Each wheel of a rail-travelling gantry turns on a fixed axle between two upright steel plates. The plates are 12 mm thick, stand 176 mm apart inside and have 25 mm holes in line. Measured from the first plate's inner face, the wheel fills 23 to 93 mm. It holds two sealed 6208 ball bearings (40 x 80 x 18 mm), at 23 to 41 and 75 to 93 mm. A loose sleeve, 50 mm outside and 40.3 mm in the bore, fills the space between the first plate and the nearer bearing. The wheel presses with up to 10 kN and turns at no more than 30 rpm. The axle must also tie the plates together, and its fastenings must be within reach from outside them. Make 60 a year for a dusty hall.

The load sits 58 mm from one plate and 118 mm from the other, so the bending moment is 10,000 x 58 x 118 / 176 = 389,000 N mm. On the 40 mm seat that is 62 MPa, low for C45. The bearings set the diameter, not the strength.

The axle is turned from bar. The seat runs from the first plate to 93 mm and is ground to 40.01 mm for a light press fit in both inner rings. There a 50 mm collar begins, which stops the far bearing and runs on to the second plate, so no second sleeve is needed.

Pins of 24.96 mm enter the plates' holes. They are 11 mm long, 1 mm less than the plate, so a washer outside clamps the plate against the shoulder and not the pin's end. The nearer pin carries 6.7 kN, or 24 MPa of bearing pressure. An M12 thread 30 mm deep in each end takes the clamping screw. The axle is blackened against rust.

The part in build123d (millimetres):

```python
"""Axle."""

from build123d import *

SLIP = 0.04
TIGHT = 0.02
PLATE = 12
RAIL_Y = 3090
SPAN = 6000
PANEL_Y, PANEL_T = SPAN / 2, 20
TRUCK_IN = PANEL_Y + PANEL_T
TRUCK_OUT = 3220
TRUCK_ROOM = TRUCK_OUT - TRUCK_IN - 2 * PLATE
WHEEL_W = 70
WHEEL_BEARING = (40, 80, 18)
AXLE_COLLAR = 50
AXLE_PIN = 25
HIGH = (Align.CENTER, Align.CENTER, Align.MAX)


def facing(way, at):
    """The plane at that coordinate which looks along way. Spots on it are given as (x, y), (x, z) or (y, z), through on()."""
    normal = Vector([(1 if way[0] == "+" else -1) * (way[1] == k) for k in "xyz"])
    return Plane(origin=[at * (way[1] == k) for k in "xyz"], x_dir=(0, 1, 0) if way[1] == "x" else (1, 0, 0), z_dir=normal)


def on(plane, spots):
    flip = sum(plane.y_dir)
    return [plane.location * Pos(a, b * flip) for a, b in spots]


def holes(plane, spots, d, depth):
    with Locations(*on(plane, spots)):
        Cylinder(d / 2, depth, align=HIGH, mode=Mode.SUBTRACT)


def outline(corners, plane=Plane.XY):
    """A polygon; a corner with a third number is rounded by it."""
    flat = [c[:2] for c in corners]
    turn = sum(a[0] * b[1] - a[1] * b[0] for a, b in zip(flat, flat[1:] + flat[:1]))
    with BuildSketch(plane) as sketch:
        Polygon(*(flat if turn > 0 else flat[::-1]), align=None)
        for c in corners:
            if len(c) > 2:
                fillet(sketch.vertices().sort_by_distance((c[0], c[1], 0))[0], c[2])
    return sketch.sketch


def half_section(steps):
    """What a turned piece is revolved from: (diameter, z) all round; a third number chamfers that corner."""
    points, corners = [Vector(s[0] / 2, s[1]) for s in steps], []
    for k, (p, s) in enumerate(zip(points, steps)):
        corners += [p + (q - p).normalized() * s[2] for q in (points[k - 1], points[(k + 1) % len(points)])] if len(s) > 2 else [p]
    return outline([(p.X, p.Y) for p in corners], Plane.XZ)


WHEEL_IN = RAIL_Y - WHEEL_W / 2 - TRUCK_IN - PLATE
AXLE_SEAT = WHEEL_BEARING[0] + TIGHT / 2

seat, pin, end = AXLE_SEAT, AXLE_PIN - SLIP, PLATE - 1
with BuildPart() as p:
    revolve(half_section([(0, -end), (pin, -end, 1), (pin, 0), (seat, 0, 1), (seat, WHEEL_IN + WHEEL_W), (AXLE_COLLAR, WHEEL_IN + WHEEL_W), (AXLE_COLLAR, TRUCK_ROOM, 1), (pin, TRUCK_ROOM),
                          (pin, TRUCK_ROOM + end, 1), (0, TRUCK_ROOM + end)]), Axis.Z)
    holes(facing("-z", -end), [(0, 0)], 12, 30)
    holes(facing("+z", TRUCK_ROOM + end), [(0, 0)], 12, 30)

result = p.part
```
